One end of a blimp's gondola hangs on a wooden upright of 10 × 20 mm, and this piece joins that upright to the soft belly of the hull. Take the belly seam as datum: the hull curves up from it at 445.5 mm radius, a sealed fin hangs 12 mm down along it, and a tape sling 75 mm wide passes 17 mm below it and rises at 18° on each side until it meets the hull. A window in the sling, 15.9 mm along the hull and 25.9 mm across, lets this piece reach down to the upright. The upright ends 17 mm below the seam, its 20 mm side across the hull, with an M3 bolt through its thinner way 21 mm from that end; it pulls down with 3.8 N, a hand may push 10 N sideways 310 mm below its top, and the year's need is four.

The space between hull and sling is a shallow wedge, so the saddle fills it: 50 mm long, inside the tape's width, and 100 mm across. The top follows the hull's radius, and the underside has a 20 mm bend before each flank, so the steady load is spread over film and tape. A slot 2 mm wide and 13 mm deep straddles the fin.

A blimp pays for every gram, so the wedge is hollow with 1.2 mm skins and a middle web. Powder printing in PA12 makes this without supports, and each cell is open at one end to let the powder out.

The upright enters a socket 30 mm deep with 2.2 mm walls. It has 0.5 mm of total play and a 0.8 mm lead-in, and a 3.4 mm cross hole takes the bolt. The sideways push gives 10 × 310 = 3,100 N·mm at the socket's root. Over its section modulus of 934 mm³ that is 3.3 MPa, low for nylon.

CAD program (CadQuery, mm):

```python
"""Saddle. A hollow wedge between the belly and the hanger tape; it straddles the seam at z = 0."""

import math
import cadquery as cq

HULL_R = 445.5
SEAM = 12  # width of the sealed fins
GLUE = 0.05  # gap left between the hull's film and the saddle's top
UPRIGHT_T = 10
UPRIGHT_W = 20
SOCKET_DEPTH, SOCKET_WALL, SOCKET_PLAY, SOCKET_BOLT = 30, 2.2, 0.5, 21
SADDLE_L, SADDLE_W, SADDLE_LEAN, SADDLE_DROP, SADDLE_R, SADDLE_SKIN, SEAM_SLOT = 50, 100, 18, 17, 20, 1.2, 2
CLEAR_M3 = 3.4
SOCKET_T, SOCKET_W = (size + SOCKET_PLAY + 2 * SOCKET_WALL for size in (UPRIGHT_T, UPRIGHT_W))
SADDLE_FLAT = (HULL_R - SADDLE_R - (HULL_R + SADDLE_DROP - SADDLE_R) * math.cos(math.radians(SADDLE_LEAN))) / math.sin(math.radians(SADDLE_LEAN))


def sling_outline(out):
    """All that lies within the hanger tape's way, grown by out; the belly seam is at the origin."""

    def fold(angle):
        lean = math.radians(angle)
        return (
            SADDLE_FLAT + (SADDLE_R + out) * math.sin(lean),
            SADDLE_R - SADDLE_DROP - (SADDLE_R + out) * math.cos(lean),
        )

    lean = math.radians(SADDLE_LEAN)
    patch = ((HULL_R + out) * math.sin(lean), HULL_R - (HULL_R + out) * math.cos(lean))
    start, middle, end = fold(0), fold(SADDLE_LEAN / 2), fold(SADDLE_LEAN)
    return (
        cq.Workplane("YZ", origin=(-SADDLE_L, 0, 0))
        .moveTo(0, HULL_R)
        .lineTo(-patch[0], patch[1])
        .lineTo(-end[0], end[1])
        .threePointArc((-middle[0], middle[1]), (-start[0], start[1]))
        .lineTo(*start)
        .threePointArc(middle, end)
        .lineTo(*patch)
        .close()
        .extrude(2 * SADDLE_L)
    )


def upright_socket():
    """The socket for an upright's end, rising from z = 0, with its lead-in and cross bolt hole."""
    bore_t, bore_w = UPRIGHT_T + SOCKET_PLAY, UPRIGHT_W + SOCKET_PLAY
    rim = cq.selectors.BoxSelector(
        (-bore_t / 2 - 1, -bore_w / 2 - 1, SOCKET_DEPTH - 1),
        (bore_t / 2 + 1, bore_w / 2 + 1, SOCKET_DEPTH + 1),
    )
    return (
        cq.Workplane("XY")
        .box(SOCKET_T, SOCKET_W, SOCKET_DEPTH, centered=(True, True, False))
        .edges("|Z")
        .fillet(2)
        .faces(">Z")
        .workplane()
        .rect(bore_t, bore_w)
        .cutThruAll()
        .faces(">Z")
        .edges(rim)
        .chamfer(0.8)
        .cut(cq.Workplane("YZ", origin=(0, 0, SOCKET_BOLT)).cylinder(2 * SOCKET_T, CLEAR_M3 / 2))
    )


socket, outside, inside = upright_socket(), sling_outline(0), sling_outline(-SADDLE_SKIN)

# open at both ends, each side of the keel and of the middle web
rooms = inside.intersect(
    cq.Workplane("XY").box(SADDLE_L, SADDLE_W - 2 * SADDLE_SKIN, 2 * SADDLE_DROP)
).cut(cq.Workplane("YZ", origin=(0, 0, HULL_R)).cylinder(2 * SADDLE_L, HULL_R + SADDLE_SKIN))
for size in ((SADDLE_L, SEAM_SLOT + 2 * SADDLE_SKIN), (SOCKET_WALL, SADDLE_W), (SOCKET_T, SOCKET_W)):
    rooms = rooms.cut(cq.Workplane("XY").box(*size, 2 * SADDLE_DROP))

saddle = (
    cq.Workplane("XY")
    .box(SADDLE_L, SADDLE_W, 2 * (SADDLE_DROP + 1))
    .edges("|Z")
    .fillet(1)
    .intersect(outside)
    .cut(cq.Workplane("YZ", origin=(0, 0, HULL_R)).cylinder(2 * SADDLE_L, HULL_R + GLUE))
    .cut(rooms)
    .union(socket.rotate((0, 0, 0), (1, 0, 0), 180).translate((0, 0, -SADDLE_DROP)))
    .cut(cq.Workplane("XY").box(2 * SADDLE_L, SEAM_SLOT, 2 * (SEAM + 1)))
)

result = saddle
```
